We need something between the iron foot of a clamped kitchen strainer and the table, to protect the top and stop the foot sliding. The foot is 68 mm long and 26 mm wide at the middle, narrowing slightly to rounded ends. It is 6 mm thick at the middle, and both faces fall away by 0.7 mm toward the ends. Its underside, at the middle, sits 3 mm above the table. A leg joins one long side over a width of 30 mm at the foot's edge. A gusset 17 mm wide rises from the top, starting 8 mm beyond the centreline on the side away from the leg. The clamp presses with up to 2,000 N. The part must stay on when the strainer is lifted, and it gets wet with juice and washing water. 20,000 a year.

Grip and a soft face point to rubber, and EPDM stands water and mild acid. Over the foot's 1,600 mm² the clamp gives 2,000 / 1,600 = 1.25 MPa, which a 3 mm floor carries. The floor follows the foot's sloping underside, so it thickens to 3.7 mm at the ends while the table side stays flat.

The pad holds itself on. Its pocket is 0.5 mm tight all round, with 2.5 mm walls, and a lip reaches 1 mm further in over the foot's top edge. The lip stays clear of the gusset.

Toward the leg the wall is left open by 36 mm, 3 mm more than the leg on each side. The edges of this gap lean 5 degrees, so that the two halves of the compression mould shut on a slope and do not scrape. The lip is small enough to strip off the core.

The part in CadQuery (millimetres):

```python
"""Foot pad."""

from math import radians, tan
import cadquery as cq

FOOT_L = 68
FOOT_W = 26
FOOT_T = 6
BRIDGE_L = 20
PAD_T, PAD_WALL, PAD_H, PAD_GAP = 3, 2, 11, 36
PAD_STRETCH, PAD_LIP = 0.5, 1
PAD_GAP_LEAN = 5  # the gap's edges lean, so that the mould's halves shut on a slope
FOOT_DRAFT = 1.2


def slope(angle):
    return tan(radians(angle))


def foot_plan():
    side, end = FOOT_W / 2, FOOT_L / 2
    tip = side - end * slope(FOOT_DRAFT)
    points = [(-side, 0), (-tip, -end), (tip, -end), (side, 0), (tip, end), (-tip, end)]
    plan = cq.Wire.makePolygon([cq.Vector(x, y, 0) for x, y in points], close=True)
    plan = plan.fillet2D(tip - 0.5, [corner for corner in plan.Vertices() if abs(corner.Y) > 1])
    return cq.Workplane("XY").add(plan).toPending()


def foot_wedge(height):
    """The drafted slab of the foot, from the ridge of its underside."""
    rise = FOOT_L * slope(FOOT_DRAFT)
    return (
        cq.Workplane("YZ")
        .polyline([(0, 0), (FOOT_L, rise), (FOOT_L, height), (-FOOT_L, height), (-FOOT_L, rise)])
        .close()
        .extrude(FOOT_W, both=True)
    )


def pad_hollow():
    """The room for the foot: a little tight, under a lip that keeps the pad on, and open toward the leg."""
    room = foot_plan().offset2D(-PAD_STRETCH).extrude(FOOT_T)
    mouth = foot_plan().offset2D(-(PAD_STRETCH + PAD_LIP)).extrude(PAD_H)
    low = PAD_GAP / 2
    high = low + PAD_H * slope(PAD_GAP_LEAN)
    gap = (
        cq.Workplane("YZ")
        .polyline([(-low, 0), (low, 0), (high, PAD_H), (-high, PAD_H)])
        .close()
        .extrude(BRIDGE_L)
    )
    return room.union(mouth).union(gap).intersect(foot_wedge(2 * PAD_H))


result = (
    foot_plan()
    .offset2D(PAD_WALL)
    .extrude(PAD_H)
    .faces("<Z")
    .edges()
    .fillet(1)
    .cut(pad_hollow().translate((0, 0, PAD_T)))
)
```
